We need a hat for the lidar on our patrol robot. Rain that runs down the sensor's window blinds it, and low drips are as bad as direct rain.

The lidar is a cylinder 88 mm across with a flat metal top and no threads in it. Its window begins 14 mm below that top and goes all the way round. Beams leave the window at up to 15° above level, and nothing may cut them. Nothing else stands near, so height is free within reason, but the hat should look like part of the white body. It carries no load beyond a careless hand and has to stay on in wind. Sun, frost and washing down are normal. One per robot, 100 robots a year.

Drips must fall clear of the window, so the cap is 112 mm across and overhangs the lidar by 12 mm all round. It reaches only 4 mm down over the top, which leaves 10 mm above the window. A beam at 15° rises 12 × tan 15° = 3.2 mm under the overhang, so none is cut.

The overhang alone wouldn't keep drips off the window. Its lower edge is rounded by 2 mm, so water can cling to the underside, and on a flat one it would creep in to the lidar and run down. A sharp-edged drip groove all round, 3 mm deep and from 94 to 106 mm across, stops it: the water drops from the groove's outer edge, 9 mm clear of the lidar. The groove is 6 mm wide because a hanging drop is about 5 mm across and would bridge a 3 mm one. That leaves a 2.8 mm wall round the socket.

The 4 mm socket is 88.4 mm wide: it centres the cap and leaves 0.2 mm for glue, since the lidar has no threads. A ledge inside it rests on the lidar's flat top.

The crown stands 27 mm high. Its sides fall at about 31° to shed water, and a 20 mm radius blends them into the flat middle. It is hollow: 3 mm thick at the top, 2.4 mm at the blend and thicker toward the rim.

PA12 is laser sintered without a tool and painted white.

The model, in build123d:

```python
"""Lidar cap. z = 0 is its lower edge, 4 mm below the lidar's top."""

from build123d import *

LIDAR_D = 88
LIDAR_CAP_D, LIDAR_CAP_H = 112, 27
DRIP_D, DRIP_W, DRIP_DEPTH = 106, 6, 3  # groove under the rim; its edges stay sharp, so that water drops there


def outline(points, plane=Plane.XY, grow=0):
    """A sketch through corner points. A third number rounds that corner, or chamfers it if negative."""
    with BuildSketch() as sketch:
        Polygon(*[p[:2] for p in points], align=None)
        for u, v, size in (p for p in points if len(p) == 3):
            corner = sketch.vertices().sort_by_distance((u, v))[0]
            fillet(corner, size) if size > 0 else chamfer(corner, -size)
        if grow:
            offset(amount=grow, kind=Kind.INTERSECTION)
    return plane * sketch.sketch


def turn(profile, mode=Mode.ADD):
    """Revolves a half section (radius, z) about z."""
    revolve(outline(profile, Plane.XZ), Axis.Z, mode=mode)


r, drip = LIDAR_CAP_D / 2, DRIP_D / 2
with BuildPart() as cap:
    turn([(LIDAR_D / 2 + 0.2, 0), (drip - DRIP_W, 0), (drip - DRIP_W, DRIP_DEPTH), (drip, DRIP_DEPTH), (drip, 0),
          (r, 0, 2), (r, 8, 4), (24, LIDAR_CAP_H, 20), (0, LIDAR_CAP_H), (0, LIDAR_CAP_H - 3), (23, LIDAR_CAP_H - 3), (LIDAR_D / 2 - 4, 12),
          (LIDAR_D / 2 - 4, 4), (LIDAR_D / 2 + 0.2, 4)])

result = cap.part
```
